A mannequin's foot needs a plate to stand on, the same for left and right, so 20 a year. Measure from the ankle axis along the foot's centreline, forward negative.

On top stands the ankle post, touching from -48 to 8 mm, with M4 threads at 0 and -40. An upright acrylic comb takes M3 screws at -68 and -108. Both are screwed from below with countersunk heads. The lowest foot slice, 86 mm wide and running from -160 to 60 mm, lies on the plate and should hide it. Rubber pads go under toe and heel.

Where the public is near, M6 screws from above fix the plate to the floor: one at 40 mm, two at -138 mm, 15 mm either side of the centreline. A push on the chest then brings 61 N m per foot, fore and aft, through the post.

Anchored, the plate is a short beam. The toe screws pull 61 N m / 0.178 m = 343 N, which bends the plate with 34 N m at the post's front screw, 98 mm away. In 8 mm 6061-T6 with about 35 mm of metal left beside the windows and the countersink, the stress is about 90 MPa, well under half of yield. The same thickness buries the M4 countersinks, 2.4 mm deep, with plenty beneath them.

The outline is the slice's own foot shape drawn in 4 mm at the sides, so it stays out of sight. At toe and heel I draw it in by only 1 mm, since every millimetre of length there helps the figure stand.

It is cut flat by laser, then drilled and countersunk, and powder coated. The floor screws get 6.6 mm holes. Two long windows beside the post take out 45 g. Everything is symmetrical about the centreline, so one plate fits both feet.

The model, in CadQuery:

```python
"""Sole."""

import cadquery as cq

SUNK = 0.2  # countersunk heads lie this far under the face
SOLE = 8
SOLE_INSET = (4, 1)
FOOT = [(-160, 60, 43), (-129, 60, 40), (-93, 56, 35), (-57, 52, 31)]  # toe, heel, half width
FOOT_SHAPE = [(0.64, 0.05), (1, 0.27), (0.92, 0.55), (0.8, 0.82), (0.52, 0.965)]  # shares of the half width and the length
FOOT_POST_SCREWS = (0, -40)
FOOT_COMB_SCREWS = (-68, -108)
ANCHORS = [(0, 40), (-15, -138), (15, -138)]
SOLE_WINDOW = (17.5, 14, (-44, 20))  # off the middle, width and ends
CLEARANCE = {2.5: 2.9, 3: 3.4, 4: 4.5, 5: 5.5, 6: 6.6}


def countersink(screw):
    """Diameter of the 90 degree countersink for an ISO 10642 head."""
    return 2.24 * screw + 2 * SUNK


def foot_plate(toe, heel, half, thickness):
    side = [(u * half, toe + v * (heel - toe)) for u, v in FOOT_SHAPE]
    other = [(-x, y) for x, y in side[::-1]]
    points = [*other[2:], (0, toe), *side, (0, heel), *other[:2]]
    right = cq.Workplane("XY").box(2 * half, 2 * (heel - toe), thickness, centered=(False, True, False))
    return (
        cq.Workplane("XY")
        .spline(points, periodic=True, makeWire=True)
        .extrude(thickness)
        .intersect(right)
        .mirror("YZ", union=True)
    )


(toe, heel, half), (sides, inset) = FOOT[0], SOLE_INSET
aside, width, ends = SOLE_WINDOW

sole = (
    foot_plate(toe + inset, heel - inset, half - sides, SOLE)
    .pushPoints([(x, sum(ends) / 2) for x in (-aside, aside)])
    .slot2D(ends[1] - ends[0] + width, width, 90)
    .cutBlind(SOLE)
)

# for ISO 4762 M6
sole = sole.pushPoints(ANCHORS).circle(CLEARANCE[6] / 2).cutBlind(SOLE)

# countersunk from below; this plane looks down and has its x along the foot
below = cq.Workplane("YX")
for screw, places in ((4, FOOT_POST_SCREWS), (3, FOOT_COMB_SCREWS)):
    sole = (
        sole.copyWorkplane(below)
        .pushPoints([(y, 0) for y in places])
        .cskHole(CLEARANCE[screw], countersink(screw), 90)
    )

result = sole
```
